In a wire feeder two coil springs press on a lever through a small bridge, which is your part.

Datum: the middle of the lever's flat top, which is 12 mm wide. Two upright rods stand 9.5 mm to each side. Each is 5 mm thick up to the height of the lever's top and 4 mm above, and that shoulder must catch the bridge when the feeder is opened. The springs sit round the rods, are 9 mm outside, and start 6 mm above the lever's top. Each pushes with up to 52 N. The lever tilts by as much as 5° while the rods stay upright, and the load must stay near one line across it. Damp, dusty air. One per feeder, 300 feeders a year.

A tilting lever under upright springs calls for a round underside: it rocks and keeps the load near one line. So I start from 8 mm round bar and mill a flat on top, which leaves the 6 mm of height that the springs need. The flat is 6.9 mm wide; the 9 mm springs overhang it at the sides and rest on it along the bar.

The length is 28 mm, from the outer edge of one spring to that of the other. Two 4.2 mm holes, 19 mm apart, slide on the rods' 4 mm ends but not past their 5 mm shoulders.

Bending is slight: 52 N acts 3.5 mm outside the lever's edge, or 0.18 N m, which gives a few MPa. Stainless 303 is chosen for the damp and because it machines well. The bar is turned and chamfered by 0.5 mm at both ends; then flat and holes are cut in one set-up, so that the holes stand square to the spring seat.

CAD program (CadQuery, mm):

```python
"""Cross bar. Round, so that it rocks on the lever, with a flat for the springs.

The origin is on the bar's axis, 4 mm above the middle of the lever's top; y points up and z along the bar.
"""

import cadquery as cq

WIRE_Y = -23
TIE_Y = (WIRE_Y - 9.5, WIRE_Y + 9.5)
CROSS_BAR_D, CROSS_BAR_H = 8, 6

flat = CROSS_BAR_H - CROSS_BAR_D / 2
part = (
    cq.Workplane("XY")
    .cylinder(28, CROSS_BAR_D / 2)
    .faces("|Z")
    .edges()
    .chamfer(0.5)
    .cut(
        cq.Workplane("XY", origin=(0, flat, 0))
        .box(CROSS_BAR_D, CROSS_BAR_D - flat, 30, centered=(True, False, True))
    )
    .faces(">Y")
    .workplane(origin=(0, flat, 0))
    .pushPoints([(0, y - WIRE_Y) for y in TIE_Y])
    .hole(4.2)
)

result = part
```
